To notice a jam, a syringe pump counts light pulses from its stepper motor. We need the rotating piece that interrupts the beam. It goes on the motor's rear shaft, 5 mm in diameter with a flat 0.5 mm deep, which stands 12 mm out of the motor's rear face.

The optical sensor has a slot 5 mm wide, centred 14.25 mm behind that face. Its beam crosses 16 mm from the shaft's axis, and the slot's floor is 22 mm from the axis. For fitting the belt the motor rises 2 mm toward that floor, and for tightening it sinks 1 mm. The motor turns at up to 264 rpm, and two turns move the plunger 1 mm. We want a pulse at least every 0.05 mm of plunger travel. 400 a year.

Two motor turns make 1 mm, so a pulse every 0.05 mm needs at least ten holes per turn. I use twelve, which gives 0.042 mm. They are 3 mm holes on a 16 mm radius, so when the motor sinks 1 mm to tighten the belt, the beam still passes through them.

The rim is 38 mm across. That leaves 3 mm to the slot's floor, and 1 mm with the motor raised. It is 1.5 mm thick and runs with 1.75 mm on either side in the slot.

The slot lies beyond the shaft's end, so the rim sits at the far end of a hub 13 mm long. The hub starts 2 mm off the motor and grips 10 mm of shaft. At 15 mm diameter its wall is 5 mm, enough for a whole M3 x 5 set screw on the flat.

It is turned in one piece from 6061 bar, drilled in a jig and anodised black.

The part in CadQuery (millimetres):

```python
"""Stall disc. Chops the stall sensor's beam. z = 0 is the hub's end next to the motor, 2 mm behind the motor's rear face; +z points away from the motor"""

import cadquery as cq

SHAFT_D = 5
DISC_D = 38
DISC_T = 1.5
DISC_HUB = 15
DISC_L = 13
DISC_LOCK = 4
DISC_HOLES, DISC_HOLE_R, DISC_HOLE_D = 12, 16, 3

disc = (
    cq.Workplane("XY")
    .circle(DISC_HUB / 2)
    .extrude(DISC_L)
    .faces(">Z")
    .workplane()
    .circle(DISC_D / 2)
    .extrude(-DISC_T)
    .faces(">Z")
    .workplane()
    .hole(SHAFT_D)
    .faces(">Z")
    .workplane(origin=(0, 0, DISC_L))
    .polarArray(DISC_HOLE_R, 180 / DISC_HOLES, 360, DISC_HOLES)
    .hole(DISC_HOLE_D)
)

lock = cq.Workplane("YZ", origin=(0, 0, DISC_LOCK)).circle(3 / 2).extrude(-DISC_HUB)

result = disc.cut(lock)
```
